Racks go into a heated and refrigerated bath through an opening in its flat deck. This part covers the opening and is lifted off by hand many times a day. Datum: centre of the opening, on the deck's top surface.

- Opening: 115 mm front to back, 216 mm across, corner radius 25 mm.
- It must lap the deck by at least 8 mm all round, even when pushed 0.5 mm off centre.
- The pump head's foot stands 68 mm behind the datum. From 18 mm above the deck the head overhangs to 61 mm behind it.
- It comes off upward and forward, 20° from upright.
- A handle above and a centring plate below share two M4 screws, 2 mm in front of the datum and 47 mm to each side.
- Below: vapour of water, glycol or silicone oil, -30 to 200 °C. Above: room air.
- An 8 kg flask may be set on it.
- Make 2,000 a year.

Closing a flat opening in a flat deck takes no more than a flat plate that rests by its weight. It is laser-cut from 1.2 mm 304 and passivated, since wet vapour meets it from below. It has no folds to clean. Its sag under a flask has to be tested.

The plate is 137 × 250 mm. It laps the deck by 17 mm at the sides, 13 mm at the front and 9 mm at the rear. The rear has least because the head's foot is close: the edge stops 1.5 mm short of it, and 0.5 mm of play still leaves a lap of 8.5 mm.

That edge lies 5.5 mm under the overhanging head. Lifted at 20°, the lid moves forward 16.8 × tan 20° = 6.1 mm before it reaches the head's height, so it comes free.

Two 4.8 mm holes take the screws of handle and centring plate. The front corners have a radius of 25 mm, the rear ones 5 mm.

The model, in FreeCAD:

```python
"""Lid. The origin is the plate's centre, 2 mm in front of the datum; x points to the front."""

import FreeCAD as App
import Part
from FreeCAD import Vector

Y = Vector(0, 1, 0)
Z = Vector(0, 0, 1)
BOTH = (-1, 1)
T = 1.2
M4_CLEAR = 4.8
LID_L, LID_W, LID_R = 137, 250, 25
HANDLE_SPAN = 94
HANDLE_SCREWS = [Y * (s * HANDLE_SPAN / 2) for s in BOTH]


def holes(shape, spots, d=M4_CLEAR, start=-3, end=3):
    return shape.cut([Part.makeCylinder(d / 2, end - start, p + Z * start) for p in spots])


def corners(shape, side):
    """The upright edges on one side in x."""
    return [e for e in shape.Edges
            if abs(e.Length - T) < 1e-6 and e.CenterOfMass.x * side > 0]


lid = Part.makeBox(LID_L, LID_W, T, Vector(-LID_L / 2, -LID_W / 2, 0))
lid = lid.makeFillet(LID_R, corners(lid, 1))
lid = lid.makeFillet(5, corners(lid, -1))
lid = holes(lid, HANDLE_SCREWS)

result = lid
Part.show(result)
```
